A brush drive in a floor robot has an open gear case, and this part closes it and carries the motor on top. The datum is the brush's axis, x toward the motor, with heights from the case's rim. The motor's axis is at x 30.75; it has a 6 mm boss, 1.2 mm high, and M2 threads 8.5 mm to each side. A 2 mm gear pin at x 15 ends 0.9 mm above the rim, and its gear, 27.6 mm across, has its top 0.65 mm below. The brush's gear has its top 4.25 mm below the rim, with a 4.6 mm hole in its middle, and can be pushed up by the floor. Three 2.2 mm screws pass at (7.5, ±18.3) and (46.6, 0). The motor weighs 39 g and gives 4 mN m at most. Two per robot make 100,000 a year.

The loads are small, so a flat plate 1.7 mm thick is enough. I mould it in nylon 6, which is tough round the screws and bears greased gears. A 6.1 mm hole centres the motor's boss, with 2.3 mm holes for its screws. The pin's end sits in a blind hole that leaves 0.7 mm of plate above it, so no dust enters there. Round that hole a 4.8 mm boss comes down 0.45 mm and leaves the gear 0.2 mm of end play. The brush's gear lies deeper, so a rib reaches 4 mm down and stops it after 0.25 mm when the floor pushes. The rib stands 3.6 mm off the axis, where it meets solid hub instead of the hole, and on the side away from the motor, because on the other side the pin's gear reaches to 1.2 mm from the axis. Three ears follow the screws.

The model, in FreeCAD:

```python
"""Side gear lid. z is the height above the ground that the robot stands on; the case's rim is at z = 34.3."""

import math
import FreeCAD as App
import Part
from FreeCAD import Vector

DRAFT = 1
SIDES = 1, -1  # toward +y, toward -y
SMALL_CLEAR = 2.5
SIDE_MODULE, SIDE_PINION_Z, SIDE_WHEEL_Z, SIDE_SMALL_Z, SIDE_OUTPUT_Z = 0.5, 9, 54, 10, 50
GEAR_PIN = 2
GEAR_PIN_L = 12
CAN_SCREW = 8.5
SIDE_FLOOR = 25.3
SIDE_LID = 34.3
SIDE_MOTOR_Z = 36
SIDE_PIN_Z = 23.2
SIDE_MID = SIDE_MODULE * (SIDE_SMALL_Z + SIDE_OUTPUT_Z) / 2
SIDE_MOTOR = SIDE_MID + SIDE_MODULE * (SIDE_PINION_Z + SIDE_WHEEL_Z) / 2
SIDE_EARS = [(7.5, 18.3), (7.5, -18.3), (46.6, 0)]


def oblong(w, h, z, at=(0, 0)):
    x0, x1 = at[0] - w / 2, at[0] + w / 2
    y0, y1 = at[1] - h / 2, at[1] + h / 2
    return Part.makePolygon([Vector(x0, y0, z), Vector(x1, y0, z), Vector(x1, y1, z), Vector(x0, y1, z), Vector(x0, y0, z)])


def slot(a, b, width, z0, z1):
    a, b = Vector(a[0], a[1], z0), Vector(b[0], b[1], z0)
    along = (b - a).normalize() * (width / 2)
    across = Vector(-along.y, along.x, 0)
    outline = Part.Wire([
        Part.LineSegment(a - across, b - across).toShape(),
        Part.Arc(b - across, b + along, b + across).toShape(),
        Part.LineSegment(b + across, a + across).toShape(),
        Part.Arc(a + across, a - along, a - across).toShape(),
    ])
    return Part.Face(outline).extrude(Vector(0, 0, z1 - z0))


def lean(height, angle=DRAFT):
    return abs(height) * math.tan(math.radians(angle))


def finger(w, h, z0, z1, at=(0, 0)):
    """A w by h block at z0, extruded to z1; it narrows on the way by the draft."""
    inset = 2 * lean(z1 - z0)
    return Part.makeLoft([oblong(w, h, z0, at), oblong(w - inset, h - inset, z1, at)], True, True)


def hole(d, z0, z1, at=(0, 0)):
    return Part.makeCylinder(d / 2, z1 - z0, Vector(at[0], at[1], z0))


def pin_cap(foot, at):
    return hole(GEAR_PIN + 0.04, foot, foot + GEAR_PIN_L + 0.1, at)


def side_flange(z0, z1):
    plan = [hole(2 * r, z0, z1, (x, 0)) for r, x in ((15, 0), (16, SIDE_MID), (13, SIDE_MOTOR))]
    ears = [
        slot(SIDE_EARS[0], SIDE_EARS[1], 5.6, z0, z1),
        slot((SIDE_MOTOR, 0), SIDE_EARS[2], 5.6, z0, z1),
    ]
    return plan[0].multiFuse(plan[1:] + ears).removeSplitter()


lid = side_flange(SIDE_LID, SIDE_MOTOR_Z)
lid = lid.multiFuse([
    hole(4.8, SIDE_LID - 0.45, SIDE_LID + 1, (SIDE_MID, 0)),
    finger(2, 6, SIDE_LID + 1, SIDE_FLOOR + 5, (-3.6, 0)),
]).removeSplitter()

tools = [hole(6.1, 30, 40, (SIDE_MOTOR, 0))]
tools += [hole(2.3, 30, 40, (SIDE_MOTOR, s * CAN_SCREW)) for s in SIDES]
tools += [pin_cap(SIDE_PIN_Z, (SIDE_MID, 0))]
tools += [hole(SMALL_CLEAR, 30, 40, at) for at in SIDE_EARS]
for tool in tools:
    lid = lid.cut(tool)

result = lid.removeSplitter()
Part.show(result)
```
